- Top plate of a sealant metering unit. It ties four cross walls together and carries other equipment.
- Datum: the unit's centre line and mid-length. The walls are 130 mm wide, 16 mm thick, and have M6 threads at ±55 mm across, at −340, −248, 40 and 330 mm along.
- One unit carries a 5.4 kg junction box on a flat foot that covers some of those threads; its M6 screws are at ±40 mm, at −345 and 110 mm.
- The other carries a 3.5 kg valve group, M6 at ±40 mm, at 197 mm, and a hose clamp, M6 at 30 mm across, at 343 and 393 mm.
- Under the roof, a gearbox flange 110 mm square stands against the first wall, from −364 to −348 mm along. Its top is level with the tops of the walls.
- Acceleration 4.6 m/s².
- 240 a year, the same piece for both units.

The junction box's foot lies over some of the wall screws, so these must end flush. Eight countersunk M6 screws tie the roof to the walls.

Everything on top screws into the roof itself, so nobody has to hold a nut under it. In 9.5 mm aluminium an M6 thread is 1.6 diameters deep. All eight threads are in every roof, so one piece fits both units and the spare ones stay empty.

The loads are small: the box pushes with 5.4 × 4.6 = 25 N. Thread depth and countersinks set the thickness.

The plate is as wide as the walls, 130 mm, and 769 mm long, from −365 to 404 mm. That leaves 11 mm beyond the last clamp screw.

A flat underside would have no gap over the gearbox flange: one that stands a tenth of a millimetre high would lift the roof off the first wall. So the underside has a relief milled 1 mm deep across the full width, from the end at −365 to −347 mm. That leaves 8.5 mm of plate there. Its edge touches the last turn of the two threads at −345 mm, which keep 8.5 mm, or 1.4 diameters.

I have it laser cut from 6061-T6, the relief milled, then drilled, countersunk and tapped in a jig, and anodised with the threads masked.

The part in CadQuery (millimetres):

```python
"""Unit roof."""

import cadquery as cq

T10 = 9.53
CLEARANCE = {6: 6.6}
SUNK_HEAD = 2.24  # ISO 10642 head, in diameters

UNIT_PLATE_W = 130
BULKHEAD_YS = (-340, -248, 40, 330)
BULKHEAD_SCREW_X = 55
UNIT_ROOF_YS = (-365, 404)
FLANGE_RELIEF_YS, FLANGE_RELIEF_H = (-375, -347), 1  # milled into the underside, clear of the gearbox flange; the cutter starts beyond the roof's end

ROOF_SCREW_HOLES = [(x, y) for y in BULKHEAD_YS for x in (-BULKHEAD_SCREW_X, BULKHEAD_SCREW_X)]
BOX_FIXING_HOLES = [(x, y) for x in (-40, 40) for y in (-345, 110)]
VALVE_PLATE_SCREW_HOLES = [(40, 197), (-40, 197)]
CONDUIT_CLAMP_HOLES = [(30, 343), (30, 393)]

thickness = T10

relief = (
    cq.Workplane("XY")
    .center(0, sum(FLANGE_RELIEF_YS) / 2)
    .rect(UNIT_PLATE_W + 20, FLANGE_RELIEF_YS[1] - FLANGE_RELIEF_YS[0])
    .extrude(FLANGE_RELIEF_H)
)

result = (
    cq.Workplane("XY")
    .center(0, sum(UNIT_ROOF_YS) / 2)
    .rect(UNIT_PLATE_W, UNIT_ROOF_YS[1] - UNIT_ROOF_YS[0])
    .extrude(thickness)
    .edges("|Z")
    .fillet(4)
    .cut(relief)
    .faces(">Z")
    .workplane(origin=(0, 0, thickness))
    .pushPoints(ROOF_SCREW_HOLES)
    .cskHole(CLEARANCE[6], SUNK_HEAD * 6, 90)
    .faces(">Z")
    .workplane(origin=(0, 0, thickness))
    .pushPoints(BOX_FIXING_HOLES + VALVE_PLATE_SCREW_HOLES + CONDUIT_CLAMP_HOLES)
    .hole(6)
)
```
